Each wheel unit of a tracked mower has two wheels on one axle, one on each side of the track beam. The axle turns in two bearings inside the beam, and this part holds them.

- Datum: the middle plane of the beam.
- Beam: two upright S235 plates, 3.4 mm thick, with outer faces 23.4 mm from the datum. The part passes through both and becomes one with them.
- Bearings: two sealed 6204 (20 × 47 × 14 mm), lying from 14 to 28 mm on each side of the datum. A collar on the axle keeps their inner rings apart.
- The wheels' webs turn 38 mm from the datum.
- Worst loads on one unit: 6 kN radial (at the rear idler, from the track's pull at the drive's peak and the mower's weight), 2.0 kN along the axle in either direction.
- Mud and water outside; bearings must be replaceable.
- 2,400 a year.

Both bearings must line up after the housing has been welded into the beam, and welding pulls a bore out of round. So I turn a plain ring from S235 tube and bore the 47 mm H7 seats once the beam is welded.

One straight bore serves both seats and needs no inner shoulder. The axle's collar pushes the bearings outward, and a circlip outside each one takes the end load. The grooves are 1.85 mm wide and 49.5 mm across, starting 28 mm from the middle.

The outside diameter is 58 mm. That leaves a 5.5 mm wall, and 4.25 mm behind the grooves. The ring is 66 mm long, so it stands 9.6 mm out of each beam plate. This gives room for the weld and a round end to grip while boring, and still leaves 5 mm to the wheels' webs. Small chamfers at the ends lead the bearings in.

The part in CadQuery (millimetres):

```python
"""Bearing housing."""

import cadquery as cq

LEAD_IN = 0.5
BEARING_D, BEARING_W, BEARING_IN = 47, 14, 14  # bearing 6204
HOUSING_D = 58
HOUSING_HALF = 33
CIRCLIP_GROOVE = 1.85
WHEEL_SEAT = BEARING_IN + BEARING_W
SIDES = (1, -1)

housing = (
    cq.Workplane("XY")
    .circle(HOUSING_D / 2)
    .circle(BEARING_D / 2)  # 6204, H7
    .extrude(HOUSING_HALF, both=True)
)
grooves = (
    cq.Workplane("XY")
    .pushPoints([(0, 0, s * (WHEEL_SEAT + CIRCLIP_GROOVE / 2)) for s in SIDES])
    .cylinder(CIRCLIP_GROOVE, BEARING_D / 2 + 1.25)
)
housing = housing.cut(grooves)

# The round edges on the two end faces.
result = housing.faces("<Z or >Z").edges().chamfer(LEAD_IN)
```
